When a robot's rocking beam reaches the end of its travel, it hits a rubber buffer under the floor of a sheet-metal box. This part carries the buffer and spreads the blow, 640 N upward, toward the walls 110 and 190 mm from the robot's centre line. Distances are from that line, heights from the floor's underside. Another box's flange, 1.9 mm thick, lies under the floor out to 128 mm. M4 screws come from below into threads above the floor at 120 and 180 mm. The buffer is 20 mm across, with an M5 stud 8 mm long; it stands at 144 mm with its base 10 mm below the floor. There are four per robot, so 200 a year, and road spray reaches them.

Thin sheet would dent if the buffer sat on it directly, so a stiff bar should reach nearly from wall to wall. I mill it from aluminium 6061-T6 and anodise it against spray.

The bar is 73 mm long, from 113 to 186 mm, and 15 mm wide. Its height is 10 mm, which puts the buffer's base at the level asked for. A step 1.9 mm deep, out to 129 mm, takes the neighbour's flange, so the bar lies flat on flange and floor together.

The weakest place is the M5 hole for the stud, where 10 mm of width remains. The blow presses the bar up against flange and floor, so I take its ends as supports, not the screws: 640 N x 31 x 42 / 73 mm gives 11.4 Nm and 68 MPa, well within the alloy's strength.

The stud's hole goes right through. Two 4.5 mm holes pass the M4 screws, one on each side of the buffer.

The part in build123d (millimetres):

```python
"""Buffer seat. It bridges the floor between the walls of the two boxes, which take the buffer's blow; z = 0 under the floor."""

from build123d import *

TRACK = 450
INBOARD = 75
BEAM_Y = (TRACK / 2 - INBOARD - 12, TRACK / 2 - INBOARD)
SEAT_W, SEAT_H, SEAT_Y, SEAT_SCREW_Y = 15, 10, (113, 186), (120, 180)
THICK = 1.9
FLANGE = 18
LOWER_Y = 110
CLEAR = {2: 2.4, 2.5: 2.9, 3: 3.4, 4: 4.5, 5: 5.5, 6: 6.6}


def block(x, y, z):
    """A box between two limits on each axis."""
    return Solid.make_box(*(abs(b - a) for a, b in (x, y, z)), Plane((min(x), min(y), min(z))))


def prism(face, axis, start, end):
    """An outline drawn in (y, z), (x, z) or (x, y), run along x, y or z."""
    plane, way = {"x": (Plane.YZ.offset(start), (1, 0, 0)), "y": (Plane.XZ.offset(-start), (0, 1, 0)), "z": (Plane.XY.offset(start), (0, 0, 1))}[axis]
    return Solid.extrude(plane * face, Vector(way) * (end - start))


def rod(d, axis, at, start, end):
    """A cylinder along x, y or z through the point at of the two other axes."""
    return prism(Face(Wire.make_circle(d / 2, Plane((*at, 0)))), axis, start, end)


def drill(axis, points, d, start, end):
    """Feature: plain holes."""
    add([rod(d, axis, p, start, end) for p in points], mode=Mode.SUBTRACT)


step = LOWER_Y + FLANGE + 1
with BuildPart() as seat_:
    add(block((-SEAT_W / 2, SEAT_W / 2), SEAT_Y, (-SEAT_H, 0)))
    add(block((-SEAT_W, SEAT_W), (0, step), (-THICK, 0)), mode=Mode.SUBTRACT)
    drill("z", [(0, y) for y in SEAT_SCREW_Y], CLEAR[4], -SEAT_H, 0)
    drill("z", [(0, sum(BEAM_Y) / 2)], 5, -SEAT_H, 0)

result = seat_.part
```
